We need the bottom half of a desk keypad's case. It backs the contact films and carries everything else. Datum: case centre; z up from the desk; mm. Outline limit 105×165.

Top panel: 87.5×146.5, R7.75, face z 16.5; its 1.5 lip ends at z 11.8.
Films: 80×119.5, centred y −4.75, on a flat face at z 3; holes 3.2 at (±19.5,32.4), (0,−45.75). The lowest film, 0.075 thick, has a tail 22 wide, centred x 3, that runs between cord and board to y 60.5. A dome sheet 0.8 thick lies on the films, with holes 3 at the same places.
Board: x −24 to 36, y 55.5 to 70, underside z 3.075; holes 3.2 at (±19.5,66); solder joints at (−16.5±1.27,60) and x 22.6 to 33.4, y 58.5.
Cord 1.5×21 under the board along y 58, centred x 3, squeezed 0.3.
Cable collar 6×6×3, neck 4.4: x 26.5, z 8.8, shoulder y 73.3.
Screws 2.2, heads 4.2×0.8: (−11,58), (17,58), (±19.5,12.75), (±19.5,−26.25), (±19.5,−68).
Feet 8×1.5 at (±35.5,±66).
Keystrokes 10 N, thumb on top 50 N, cable pull 40 N, 200,000 a year.

The films need a stiff, flat backing, so the floor is 2.2 mm thick and the walls 1.5 mm. At this volume the tray is an ABS injection moulding, 91 x 150 mm, drawn straight with 1 degree of draft on the walls and a sprue in the underside.

Eight buttresses carry the panel's lip. A wedge on each centres it with 0.05 mm of play. Five 3 mm pins with tapered tips locate films and board.

The cord's groove is 1.2 mm deep, which gives the 0.3 mm squeeze, and 2 mm wide so that the cord can spread. Pockets of the same depth clear the solder joints.

The cable slot opens to the rim, so the collar drops in from above onto a cradle. The lower half of its shoulder then pulls against the rear wall. Screw heads sit in seats 1 mm deep, which keeps them 0.2 mm inside the underside. The feet stand in shallow recesses and lift the case 0.8 mm off the desk.

The model, in FreeCAD:

```python
"""Lower housing."""

import FreeCAD as App
import Part
from FreeCAD import Vector
from math import radians, tan

WIDTH, LENGTH, CORNER = 91, 150, 9.5
WALL, EDGE_R, SEAM = 1.5, 1, 0.25  # the tray's rim shows round the panel
RIB = 1.2
DRAFT = 1
FINE_DRAFT = 0.5
BASE_Z, RIM_Z, TOP_Z = 0.8, 16, 16.5  # tray's underside, its rim, the panel's face
FLOOR, BASE_R = 2.2, 3  # the flat floor backs the films
FLOOR_Z = BASE_Z + FLOOR
BUTTRESS_W, BUTTRESS_L, BUTTRESS_PITCH = 1.4, 2.6, 36  # they carry the panel's lip
BUTTRESSES = [App.Placement(Vector(0, 0, 0), App.Rotation(Vector(0, 0, 1), angle))
              * App.Placement(Vector(x, reach / 2, 0), App.Rotation())
              for angle, reach in [(0, LENGTH), (90, WIDTH), (180, LENGTH), (270, WIDTH)]
              for x in (-BUTTRESS_PITCH / 2, BUTTRESS_PITCH / 2)]
WEDGE_H, WEDGE_ANGLE, WEDGE_PLAY = 2.5, 6, 0.05  # they centre the lip in the tray
PITCH = 19.5
COLUMNS = [(i - 1.5) * PITCH for i in range(4)]
ROWS = [42.3] + [22.5 - i * PITCH for i in range(5)]
ENTER = (COLUMNS[3], ROWS[4] - PITCH / 2)
FILM_T = 0.075
TAIL_X = 3
TAIL_Y = 58
CORD_L = 21
GROOVE_W = 2
GROOVE_H = 1.2
PLAY = 0.1
BOARD_Z = FLOOR_Z + FILM_T
LED_AT = (-16.5, 60)
LED_PITCH = 2.54
SOLDER_D = 2.6
SOLDER_H = 1.2
SEAT_Z = 1.8
BOSS_D = 4.6
CLEAR_D = 2.7
SEAT_D = 4.8
BOARD_SCREWS = [(TAIL_X + x, TAIL_Y) for x in (-14, 14)]  # they clamp the board on the tail
FIELD_SCREWS = [(x, y - PITCH / 2) for y in (ROWS[1], ROWS[3]) for x in (-PITCH, PITCH)]
FRONT_SCREWS = [(x, -68) for x in (-PITCH, PITCH)]
SCREWS = BOARD_SCREWS + FIELD_SCREWS + FRONT_SCREWS
PIN_D = 3
PIN_H = 2
PIN_TIP_D = 1.5
PIN_LEAD = 1.4
FILM_PINS = [(-PITCH, (ROWS[0] + ROWS[1]) / 2), (PITCH, (ROWS[0] + ROWS[1]) / 2), (0, ENTER[1])]
BOARD_PINS = [(x, 66) for x in (-PITCH, PITCH)]
FOOT_H = 1.5
RECESS_D = 8.4
FEET = [(x, y) for x in (-35.5, 35.5) for y in (-66, 66)]
CABLE_X = 26.5
CABLE_Z, SLOT_W = 8.8, 7
ANCHOR, ANCHOR_T, NECK_D = 6, 3, 4.4  # the collar that is moulded on the cable
ANCHOR_Y = 73.3  # its shoulder, at the inside of the rear wall
LIP_Z = CABLE_Z + ANCHOR / 2  # the panel's lip comes down onto the collar
CORE_X = 28
CORE_Y = 58.5
CORE_PITCH = 3.6


def case_outline(inset, z):
    x, y = WIDTH / 2 - CORNER, LENGTH / 2 - CORNER
    arcs = [
        Part.makeCircle(CORNER - inset, Vector(cx, cy, z), Vector(0, 0, 1), start, start + 90)
        for cx, cy, start in [(x, y, 0), (-x, y, 90), (-x, -y, 180), (x, -y, 270)]
    ]
    edges = []
    for arc, following in zip(arcs, arcs[1:] + arcs[:1]):
        edges.append(arc)
        edges.append(Part.makeLine(
            arc.valueAt(arc.LastParameter), following.valueAt(following.FirstParameter)
        ))
    return Part.Wire(edges)


def case_block(inset, bottom):
    """A drafted block from the rim down to the bottom."""
    drafted = inset + (RIM_Z - bottom) * tan(radians(DRAFT))
    return Part.makeLoft([case_outline(drafted, bottom), case_outline(inset, RIM_Z)], True, True)


def bottom_edges(shape):
    return min(shape.Faces, key=lambda face: face.CenterOfMass.z).Edges


def top_edges(shape):
    return max(shape.Faces, key=lambda face: face.CenterOfMass.z).Edges


def tray_shell():
    shell = case_block(0, BASE_Z)
    shell = shell.makeFillet(BASE_R, bottom_edges(shell))
    shell = shell.makeFillet(EDGE_R, top_edges(shell))
    room = case_block(WALL, FLOOR_Z)
    room = room.makeFillet(BASE_R - WALL, bottom_edges(room))
    return shell.cut(room)


def cable_slot(width):
    """The piece of the rear wall above the cable."""
    top = width / 2
    bottom = top - (RIM_Z - CABLE_Z) * tan(radians(DRAFT))
    corners = [(-bottom, CABLE_Z), (bottom, CABLE_Z), (top, RIM_Z), (-top, RIM_Z)]
    points = [Vector(CABLE_X + x, LENGTH / 2, z) for x, z in corners]
    return Part.Face(Part.makePolygon(points + points[:1])).extrude(Vector(0, -2 * WALL, 0))


def tapered_block(width, length, height, angle, y, z):
    """A block centred on (0, y) that narrows upwards from z."""
    sections = []
    for rise in (0, height):
        inset = rise * tan(radians(angle))
        dx, dy = width / 2 - inset, length / 2 - inset
        points = [Vector(sx * dx, y + sy * dy, z + rise)
                  for sx, sy in [(-1, -1), (1, -1), (1, 1), (-1, 1)]]
        sections.append(Part.makePolygon(points + points[:1]))
    return Part.makeLoft(sections, True, True)


def discs(places, diameter, bottom, top):
    return [Part.makeCylinder(diameter / 2, top - bottom, Vector(x, y, bottom)) for x, y in places]


def solder_room(x, y, span):
    r = SOLDER_D / 2
    left, right = x - span / 2, x + span / 2
    outline = Part.Wire([
        Part.makeLine(Vector(left, y - r, FLOOR_Z), Vector(right, y - r, FLOOR_Z)),
        Part.Arc(
            Vector(right, y - r, FLOOR_Z), Vector(right + r, y, FLOOR_Z), Vector(right, y + r, FLOOR_Z)
        ).toShape(),
        Part.makeLine(Vector(right, y + r, FLOOR_Z), Vector(left, y + r, FLOOR_Z)),
        Part.Arc(
            Vector(left, y + r, FLOOR_Z), Vector(left - r, y, FLOOR_Z), Vector(left, y - r, FLOOR_Z)
        ).toShape(),
    ])
    return Part.Face(outline).extrude(Vector(0, 0, -SOLDER_H))


lower = tray_shell().cut(cable_slot(SLOT_W))
neck = Part.makeCylinder(
    NECK_D / 2, 2 * WALL, Vector(CABLE_X, LENGTH / 2, CABLE_Z), Vector(0, -1, 0)
)
lower = lower.cut(neck)

# buttresses carry the panel's lip, and a wedge on each centres it
buttress = tapered_block(
    BUTTRESS_W, BUTTRESS_L, LIP_Z - FLOOR_Z, FINE_DRAFT, -EDGE_R - BUTTRESS_L / 2, FLOOR_Z
)
lip = WALL + SEAM + (TOP_Z - LIP_Z) * tan(radians(DRAFT))
wedge = tapered_block(RIB, RIB, WEDGE_H, WEDGE_ANGLE, WEDGE_PLAY - lip + RIB / 2, LIP_Z)
for place in BUTTRESSES:
    for shape in (buttress, wedge):
        placed = shape.copy()
        placed.Placement = place
        lower = lower.fuse(placed)

# a cradle under the cable's collar
cradle = Part.makeBox(
    ANCHOR, RIB, CABLE_Z - ANCHOR / 2 - FLOOR_Z,
    Vector(CABLE_X - ANCHOR / 2, ANCHOR_Y - ANCHOR_T + RIB / 2, FLOOR_Z),
)
lower = lower.fuse(cradle)

# pins locate films, dome sheet and board
pin = Part.makeCylinder(PIN_D / 2, PIN_H).fuse(
    Part.makeCone(PIN_D / 2, PIN_TIP_D / 2, PIN_LEAD, Vector(0, 0, PIN_H))
)
for x, y in FILM_PINS + BOARD_PINS:
    lower = lower.fuse(pin.translated(Vector(x, y, FLOOR_Z)))

# under the board: two seats level with the tail, the cord's groove, and room for the solder joints
lower = lower.multiFuse(discs(BOARD_SCREWS, BOSS_D, FLOOR_Z, BOARD_Z))
groove_l = CORD_L + 2 * PLAY
lower = lower.cut(Part.makeBox(
    groove_l, GROOVE_W, GROOVE_H,
    Vector(TAIL_X - groove_l / 2, TAIL_Y - GROOVE_W / 2, FLOOR_Z - GROOVE_H),
))
for at, span in [(LED_AT, LED_PITCH), ((CORE_X, CORE_Y), 3 * CORE_PITCH)]:
    lower = lower.cut(solder_room(*at, span))

# sunk screw seats, and recesses for the feet
for sunk in (
    discs(SCREWS, SEAT_D, BASE_Z, SEAT_Z)
    + discs(SCREWS, CLEAR_D, BASE_Z, BOARD_Z)
    + discs(FEET, RECESS_D, BASE_Z, FOOT_H)
):
    lower = lower.cut(sunk)

result = lower.removeSplitter()
Part.show(result)
```
